Ten iris blades in a camera lens must swing together when one ring turns through 85°. The ring runs in a 28 mm bore, on a seat at z 15.9 that lies outside 26.6 mm diameter, and under a wire ring at z 19.15 (z forward from the camera flange). Each blade has a 1 mm pin that reaches forward to z 17.0; as the blades close, these pins move in from a radius of 10.65 mm to 9.24 mm and out again to 10.73 mm. With the iris open they stand at 155.5° and every 36° on. A radial drive pin with an M1.6 stem, 3.6 mm long, enters at 137.5° and z 17.5. The blades drag with up to 0.5 N each, run dry, and need a clear opening of 16.5 mm. Yearly need: 8,000.

The blades run dry, so the ring is brass, which slides well on the anodised seat without grease. It is turned, slotted, drilled and blackened against reflections. At 27.94 mm across it has 0.06 mm of play in its bore.

Ten radial slots in the rear face take the blade pins. They are 1.1 mm wide and 1.3 mm deep, which leaves 0.2 mm beyond the pins' ends. They run from the bore to a centre radius of 11.3 mm, past the pins' furthest 10.73 mm. Their inner ends are open, so a cutter can run straight out.

The ring is 3.2 mm thick, which leaves 1.9 mm whole ahead of the slots. The tapped M1.6 hole lies midway between two slots, so its thread isn't cut into. A 17 mm bore stays outside the 16.5 mm opening.

CAD program (FreeCAD, mm):

```python
"""Drive ring."""

import FreeCAD as App
import Part
from FreeCAD import Vector

EDGE = 0.2  # edge break
RUN = 0.06
M1_6 = 1.6
BLADES = 10
RIVET_HOLE = 1.1
BASE_BORE = 17
DRIVE_D, DRIVE, SLOT_END_R, SLOT_DEPTH = 28, (15.9, 19.1), 11.3, 1.3
PIN_Z = sum(DRIVE) / 2
IRIS_TURN = 85
PIN_ANGLE = 180 - IRIS_TURN / 2

ORIGIN = Vector(0, 0, 0)
Z_AXIS = Vector(0, 0, 1)

rear, front = DRIVE
ring = Part.makeCylinder((DRIVE_D - RUN) / 2, front - rear, Vector(0, 0, rear))
ring = ring.cut(Part.makeCylinder(BASE_BORE / 2, front - rear, Vector(0, 0, rear)))
ring = ring.makeChamfer(EDGE, [e for e in ring.Edges if isinstance(e.Curve, Part.Circle)])

# The slots start inside the bore and open into it
r = RIVET_HOLE / 2
slot_start = BASE_BORE - SLOT_END_R
a = Vector(slot_start, -r, rear)
b = Vector(SLOT_END_R, -r, rear)
c = Vector(SLOT_END_R, r, rear)
d = Vector(slot_start, r, rear)
outline = Part.Wire([
    Part.LineSegment(a, b).toShape(),
    Part.Arc(b, Vector(SLOT_END_R + r, 0, rear), c).toShape(),
    Part.LineSegment(c, d).toShape(),
    Part.LineSegment(d, a).toShape(),
])
slot = Part.Face(outline).extrude(Vector(0, 0, SLOT_DEPTH))
slots = [
    slot.rotated(ORIGIN, Z_AXIS, PIN_ANGLE + 180 / BLADES + i * 360 / BLADES)
    for i in range(BLADES)
]

# Radial hole for the drive pin
pin_hole = Part.makeCylinder(
    M1_6 / 2, 6, Vector(DRIVE_D / 2, 0, PIN_Z), Vector(-1, 0, 0)
).rotated(ORIGIN, Z_AXIS, PIN_ANGLE)

result = ring.cut(slots).cut(pin_hole)
Part.show(result)
```
